The owner of a small walking robot changes its 105 g battery from below without tools, and this door, 20,000 a year, carries the pack; a fall is taken as 20 times its weight, 21 N. With heights from the hip axes and depths from the torso's middle, the pack rests at −11.5, the torso's plates end at −10.5, and the rear plate's outer face is 18 mm back, with M3 nuts at ±9 mm across, height −5.7, and the battery's leads, 2.3 mm thick, coming out between them down to −6.2. In front, a hollow rib has its inner face at 21 mm and its outer face at 22 mm, with a slot 12.8 mm wide and 2.4 mm high at height −4.5.

The door needs a hook in front and a screwed edge behind. I fold both from one piece of 1 mm 5052-H32, so there is no hinge to make or lose.

The front tongue, 12 mm wide, rises inside the rib with 0.2 mm of clearance, then turns forward through the slot and stands 1.3 mm beyond it. Its corners are cut off as a lead-in.

The rear flange lies on the torso plate and has two 3.4 mm holes for thumbscrews. Between them a 9 mm notch reaches down to −8.3, so the leads pass above its edge.

In a fall, 21 N spread over a span of about 40 mm bends the 31 mm wide plate with roughly 100 N mm. Its section modulus is 31 × 1² / 6 = 5.2 mm³, so the stress is 20 MPa, far below yield.

The model, in FreeCAD:

```python
"""Hatch. In the torso's coordinates: its tongue hooks into the front frame, and two thumbscrews hold its flange."""

import FreeCAD as App
import Part
from FreeCAD import Vector

T = 1  # thickness of the sheet
BEND_R = 1
BEND_OUT = BEND_R + T
THUMB_THREAD = 3
PLAIN_HALF = 17  # from the torso's middle to the inner faces of its plates
FRAME_IN = PLAIN_HALF
FRAME_OUT = FRAME_IN + T
FRAME_LOW = -10.5
RIB_OUT = 22
THUMB_SCREWS = [(-9, -5.7), (9, -5.7)]
HATCH_HALF, HATCH_TONGUE, HATCH_SLOT_Z = 15.5, 6, -4.5
HATCH_TOP = FRAME_LOW - BEND_R


def both(half):
    """The outline whose right half is given, from below upward."""
    return [*half, *((-x, y) for x, y in reversed(half))]


def bend(centre, axis, start, length, angle=90, radius=BEND_R):
    """A bend in the sheet: it leaves start and turns about axis; centre is the middle of its length."""
    section = [centre + axis * (a * length / 2) + start * r for a, r in ((-1, radius), (1, radius), (1, radius + T), (-1, radius + T))]
    return Part.Face(Part.makePolygon(section + section[:1])).revolve(centre, axis, angle)


def rounded(outline):
    """A face of the outline, whose corners are square; each carries its radius as a third number, and 0 leaves it sharp."""
    points = [Vector(x, y, 0) for x, y, r in outline]
    corners = []
    for i, (x, y, r) in enumerate(outline):
        p = points[i]
        to_last = (points[i - 1] - p).normalize()
        to_next = (points[(i + 1) % len(points)] - p).normalize()
        inward = to_last + to_next
        middle = p + inward * (r * (1 - 0.5 ** 0.5))
        corners.append((p + to_last * r, middle, p + to_next * r, r))
    edges = []
    for i, (start, middle, end, r) in enumerate(corners):
        if r:
            edges.append(Part.Arc(start, middle, end).toShape())
        edges.append(Part.LineSegment(end, corners[(i + 1) % len(corners)][0]).toShape())
    return Part.Face(Part.Wire(edges))


def mirrored(half):
    """As both(), for corners that carry radii."""
    return [*half, *((-x, *rest) for x, *rest in reversed(half))]


nose = RIB_OUT - T - 0.2 - BEND_OUT
knuckle = (nose + BEND_OUT + BEND_R, HATCH_SLOT_Z - T / 2 - BEND_R)

plate = rounded(mirrored([(HATCH_HALF, -FRAME_IN, 0), (HATCH_HALF, FRAME_OUT - 0.5, 2), (HATCH_TONGUE, FRAME_OUT - 0.5, 0.5), (HATCH_TONGUE, nose, 0)])).extrude(Vector(0, 0, T))
plate.translate(Vector(0, 0, HATCH_TOP - T))
flange_bend = bend(Vector(0, -FRAME_IN, FRAME_LOW), Vector(-1, 0, 0), Vector(0, 0, -1), 2 * HATCH_HALF)

flange = rounded(mirrored([(HATCH_HALF, FRAME_LOW, 0), (HATCH_HALF, -2, 4), (4.5, -2, 1.5), (4.5, -8.3, 3)])).extrude(Vector(0, 0, T))
for x, y in THUMB_SCREWS:
    flange = flange.cut(Part.makeCylinder((THUMB_THREAD + 0.4) / 2, T + 2, Vector(x, y, -1)))
upright = App.Placement(Vector(0, -FRAME_OUT, 0), App.Rotation(Vector(1, 0, 0), 90))
flange = flange.transformed(upright.toMatrix())

nose_bend = bend(Vector(0, nose, FRAME_LOW), Vector(1, 0, 0), Vector(0, 0, -1), 2 * HATCH_TONGUE)
riser = Part.makeBox(2 * HATCH_TONGUE, T, knuckle[1] - FRAME_LOW, Vector(-HATCH_TONGUE, nose + BEND_R, FRAME_LOW))
knuckle_bend = bend(Vector(0, *knuckle), Vector(-1, 0, 0), Vector(0, -1, 0), 2 * HATCH_TONGUE)

# the tongue's corners are cut off, as a lead-in
outline = both([(HATCH_TONGUE, knuckle[0]), (HATCH_TONGUE, knuckle[0] + 0.5), (HATCH_TONGUE - 1, knuckle[0] + 1.5)])
points = [Vector(x, y, HATCH_SLOT_Z - T / 2) for x, y in outline]
tongue = Part.Face(Part.makePolygon(points + points[:1])).extrude(Vector(0, 0, T))

result = plate.multiFuse([flange_bend, flange, nose_bend, riser, knuckle_bend, tongue]).removeSplitter()
Part.show(result)
```
